The lower half of a bench microplate dispenser needs a top and front that keep spilled reagent off the mains parts below; 1,000 are needed a year. Measured from the line between the instrument's front corners (x), its middle (y) and the bench (z), it stands on four M4 studs with shoulders at z 61.5, at x 40, y ±110 and x 296, y ±158, over a chassis 338 mm wide. A priming vessel 64 mm wide, centred on y 10, slides in from the front at z 54 as far as x 129.5; beads 0.3 mm proud at x 121 must snap, and a peg at z 63 holds its end down. Drives rise behind x 141, within y ±150 and, as far back as x 191, out to y -154; a carrier's arm sweeps from y -140 to 36 with its underside at z 79.5. A 10 N hood, 346 mm wide, stands at z 77 from x 135 to 313. Two ears of the chassis, 16 mm wide with their outer faces at y ±169, rise through the top at x 162 to take the hood's screws; its hinges, 12 mm wide, stand behind x 313 at y ±150. The mains supply lies below on the +y side, under a sheet roof at z 52.5. All outer faces are wiped with 70% ethanol.

Spills decide the top face. Two trays, 4 mm deep, lie under the carrier's path; the smaller, 97 x 110 mm, holds about 40 ml. Along the drive opening a 1.5 mm dam passes 1 mm under the carrier's arm. From y 44, beyond the arm's reach, a 4.5 mm curb takes over and runs round the mains side. The slot for the chassis' ear on that side lies outside the curb, so what creeps in under the hood can run down there; the supply's roof, not the deck, keeps it off the mains.

It is one injection moulding in flame-retardant ABS, because it encloses mains parts. Walls are 3 mm, also round trays and channel, and the sides have 1.5° of draft. The sprue lands on a pad behind the curb, where the hood hides it.

The channel is 65.2 mm wide, 0.6 mm clear of the vessel on each side. Two half-round posts narrow it to 64 mm, so the beads snap past with 0.3 mm of overlap a side. Each post's radius is 1.6 mm at the foot and 1.4 mm at the top, with its middle 1 mm behind the channel's face, so its back stays inside the 3 mm wall. A post of 2 mm at the foot and 1.8 mm at the top, with its middle 1.4 mm behind the face, would narrow the channel as much, but its foot would stand 0.35 mm out of the wall's far face, an undercut of nearly 0.2 mm on the core. Four bosses take threaded inserts for the studs. The peg's hole is drilled afterwards, which saves a side core.

The model, in CadQuery:

```python
"""Deck."""

import cadquery as cq

FLOOR = 5
SHEET = 1.5
REAR = 313
SIDE = 169
HOOD_SCREW, EAR = (162, 90), 16  # x and z
DECK_Z, WALL, DECK_HALF, DECK_REAR, DECK_DRAFT = 77, 3, 177.5, 315, 1.5
DECK_CORNER, DECK_BOW, DECK_NOSE_R, DECK_EDGE_R = 0, 3.5, 10, 5
SKIRT_X, SKIRT_Z = 55, 55
TRAYS, TRAY_X, TRAY_DEPTH = [(50, 160), (-163, -29)], (20, 117), 4
CHANNEL_END, CHANNEL_HALF, CHANNEL_Z = 130.5, 32.6, 54
BAY_X, BAY_HALF = 141, 150  # the opening under the hood
DAM_X, DAM_Y, DAM_H = (138.6, 140.8), (-160, 44), 1.5  # keeps spills out of it, under the carrier's arm
CURB_H, CURB_END = 4.5, 300  # from y 44 on and round the mains side it stands higher than a puddle
SPRUE_PAD, SPRUE_D = (146, 124), 6  # the sprue is cut off level with the curb
DECK_POSTS, DECK_POST = [(40, -110), (40, 110), (296, -158), (296, 158)], 55
HINGE_Y = 150
TIP_Y = 10  # the vessel's middle
BEAD_X = 121
PEG_Z, PEG_HOLE = 9, 3.1  # a screw's head in the channel's end holds the vessel down against a hose's pull
BELT_X = 183


def patch(xs, ys, z, r=0):
    """A rectangle at height z, with corner radius r, ready to extrude."""
    sketch = cq.Sketch().rect(abs(xs[1] - xs[0]), abs(ys[1] - ys[0]))
    if r:
        sketch = sketch.vertices().fillet(r).reset()
    return cq.Workplane("XY", origin=(sum(xs) / 2, sum(ys) / 2, z)).placeSketch(sketch)


def deck_body(inset):
    """The deck's outside, or what lies inset from it; the rear end stays open."""
    half, x = DECK_HALF - inset, DECK_CORNER + inset
    top = DECK_Z - inset
    body = (
        cq.Workplane("XY", origin=(0, 0, FLOOR))
        .moveTo(x, half)
        .threePointArc((x - DECK_BOW, 0), (x, -half))
        .lineTo(DECK_REAR + 20, -half)
        .lineTo(DECK_REAR + 20, half)
        .close()
        .extrude(top - FLOOR, taper=DECK_DRAFT)
    )
    body = body.edges(">Z").edges("<X").fillet(DECK_NOSE_R - 1.2 * inset)
    body = (
        body.edges()
        .filter(lambda e: abs(e.Center().y) > half - 5 and e.Center().z > FLOOR + 1 and e.Center().x < DECK_REAR)
        .fillet(DECK_EDGE_R - inset)
    )
    for ys in TRAYS:
        tray = patch(
            (TRAY_X[0] - inset / 2, TRAY_X[1] + inset / 2),
            (ys[0] - inset / 2, ys[1] + inset / 2),
            top,
            12 + inset / 2,
        ).extrude(-TRAY_DEPTH, taper=40)
        bottom = cq.selectors.BoxSelector(
            (TRAY_X[0], ys[0], top - TRAY_DEPTH - 0.1),
            (TRAY_X[1], ys[1], top - TRAY_DEPTH + 0.1),
        )
        body = body.cut(tray).edges(bottom).fillet(4 + inset)
    channel = patch(
        (-40, CHANNEL_END + inset),
        (TIP_Y - CHANNEL_HALF - inset, TIP_Y + CHANNEL_HALF + inset),
        CHANNEL_Z - inset,
        6 + inset,
    ).extrude(30, taper=-1)
    return body.cut(channel)


def deck_notches():
    """What the sides' skirts leave open, and all behind the rear end."""
    sides = (
        cq.Workplane("XZ", origin=(0, -(DECK_HALF - 10), 0))
        .polyline([(SKIRT_X - 1, 0), (DECK_REAR + 60, 0), (DECK_REAR + 60, SKIRT_Z), (SKIRT_X + 1, SKIRT_Z)])
        .close()
        .extrude(60)
        .edges("|Y")
        .edges(">Z")
        .edges("<X")
        .fillet(5)
        .mirror("XZ", union=True)
    )
    rear = (
        cq.Workplane("XZ")
        .polyline([(DECK_REAR - 0.8, 0), (DECK_REAR + 60, 0), (DECK_REAR + 60, DECK_Z), (DECK_REAR, DECK_Z)])
        .close()
        .extrude(DECK_HALF + 50, both=True)
    )
    return sides.union(rear)


drilled = True

deck = deck_body(0).cut(deck_body(WALL))

for x, y in DECK_POSTS:  # bosses for threaded inserts
    foot = FLOOR + SHEET + DECK_POST
    top = DECK_Z - WALL - (TRAY_DEPTH if x < BAY_X else 0)
    deck = deck.union(cq.Solid.makeCone(4.6, 4.8, top - foot + 0.5, cq.Vector(x, y, foot)))
    deck = deck.cut(cq.Solid.makeCone(2.48, 2.4, top - foot, cq.Vector(x, y, foot)))

deck = deck.cut(deck_notches())

openings = [
    ((BAY_X, DECK_REAR + 20), (-BAY_HALF, BAY_HALF), 5),
    ((BAY_X, BELT_X + 15), (-SIDE + 6, 0), 4),
    ((REAR - 1, DECK_REAR + 20), (-HINGE_Y - 8, HINGE_Y + 8), 0),
]
for s in (-1, 1):
    openings.append(
        ((HOOD_SCREW[0] - EAR / 2 - 1, HOOD_SCREW[0] + EAR / 2 + 1), (s * (SIDE - 8), s * (SIDE + 0.5)), 0.8)
    )
for xs, ys, r in openings:
    deck = deck.cut(patch(xs, ys, DECK_Z - WALL - 1, r).extrude(WALL + 2))

deck = deck.union(
    patch((BAY_X - 5, SPRUE_PAD[0] + 4), (SPRUE_PAD[1] - 7, SPRUE_PAD[1] + 7), DECK_Z, 4).extrude(-WALL)
)
deck = deck.union(patch(DAM_X, (DAM_Y[0], DAM_Y[1] + 1), DECK_Z).extrude(DAM_H, taper=2))

(x0, x1), (y1, y0) = DAM_X, [BAY_HALF + BAY_X - x for x in DAM_X]
curb = (
    cq.Workplane("XY", origin=(0, 0, DECK_Z))
    .moveTo(x0, DAM_Y[1])
    .lineTo(x1, DAM_Y[1])
    .lineTo(x1, y0 - 5)
    .tangentArcPoint((x1 + 5, y0), relative=False)
    .lineTo(CURB_END, y0)
    .lineTo(CURB_END, y1)
    .lineTo(x1 + 5, y1)
    .tangentArcPoint((x0, y0 - 5), relative=False)
    .close()
    .extrude(CURB_H, taper=2)
)
sprue = cq.Workplane("XY", origin=(*SPRUE_PAD, DECK_Z)).circle(SPRUE_D / 2 + 0.2).extrude(CURB_H, taper=2)
deck = deck.union(curb).union(sprue)

for s in (-1, 1):  # the vessel snaps past these; their backs stay inside the wall
    bead = cq.Vector(BEAD_X - 4.5, TIP_Y + s * (CHANNEL_HALF + 1), CHANNEL_Z)
    deck = deck.union(cq.Solid.makeCone(1.6, 1.4, 10, bead))

if drilled:
    peg = (
        cq.Workplane("YZ", origin=(0, 0, PEG_Z))
        .circle(PEG_HOLE / 2)
        .extrude((2 * WALL + 1) / 2, both=True)
        .rotate((0, 0, 0), (0, 1, 0), 1)
        .translate((CHANNEL_END, TIP_Y, CHANNEL_Z))
    )
    deck = deck.cut(peg)

result = deck
```
